Each slot in a motor's steel stack needs insulation between its sharp-edged iron and the copper.
- The slot is 114 mm long. Measured from the motor's axis, it starts under the tooth lips at 32 mm, where it is 5.6 mm wide, and widens to a round bottom of 3.9 mm radius centred at 40.5 mm.
- The slot must hold 70 wires of 0.7 mm, drawn in through a 2.6 mm mouth on the axis side.
- A separate wedge is drawn in with the coil and closes the mouth, inside this part's edges.
- The coil leaves the slot at both ends and bends no sooner than 3 mm from the iron.
- Supply 230 V from a switching drive; insulation class H, 180 °C; varnished after winding.
- 36,000 pieces a year.

Class H rules out ordinary paper, so I take an aramid-polyimide-aramid laminate. At 0.25 mm it leaves most of the slot to the copper.

A plain rectangle is cut on a steel-rule die and formed hot over a blade with the slot's round bottom. The result is a U that lies along both flanks and the bottom and stays open towards the bore, so the wires can enter. Its edges stop 0.1 mm below the tooth lips, which lets it slide in from the end.

It is 120 mm long. The 3 mm standing out at each end keeps the wires off the stack's edges and lengthens the path over the surface from copper to iron. It ends where the coil starts to bend.

The part in build123d (millimetres):

```python
"""Slot liner."""

import math
from build123d import *

SHEET_T = 0.5
SHEETS = 228
STACK_L = SHEETS * SHEET_T
SLOTS = 24
SLOT_PITCH = 360 / SLOTS
TOOTH_W = 2.8
SLOT_TOP = 32
SLOT_CENTRE = 40.5
LINER_T, LINER_GAP, CUFF = 0.25, 0.1, 3
HALF_SLOT = math.radians(SLOT_PITCH / 2)
SLOT_R = SLOT_CENTRE * math.sin(HALF_SLOT) - TOOTH_W / 2
LINER_TOP = SLOT_TOP + LINER_GAP


def slot_half_width(x, inset=0):
    return (x * math.sin(HALF_SLOT) - TOOTH_W / 2 - inset) / math.cos(HALF_SLOT)


def slot_section(top, inset=0):
    """A pear-shaped slot along +X, between teeth of even width."""
    r = SLOT_R - inset
    x, y = SLOT_CENTRE - r * math.sin(HALF_SLOT), r * math.cos(HALF_SLOT)
    with BuildSketch() as section:
        with BuildLine():
            Polyline((x, y), (top, slot_half_width(top, inset)), (top, -slot_half_width(top, inset)), (x, -y))
            ThreePointArc((x, -y), (SLOT_CENTRE + r, 0), (x, y))
        make_face()
    return section.sketch


with BuildPart() as liner:
    with BuildSketch():
        add(slot_section(LINER_TOP))
        add(slot_section(SLOT_TOP, LINER_T), mode=Mode.SUBTRACT)
    extrude(amount=STACK_L + 2 * CUFF)

result = liner.part
```
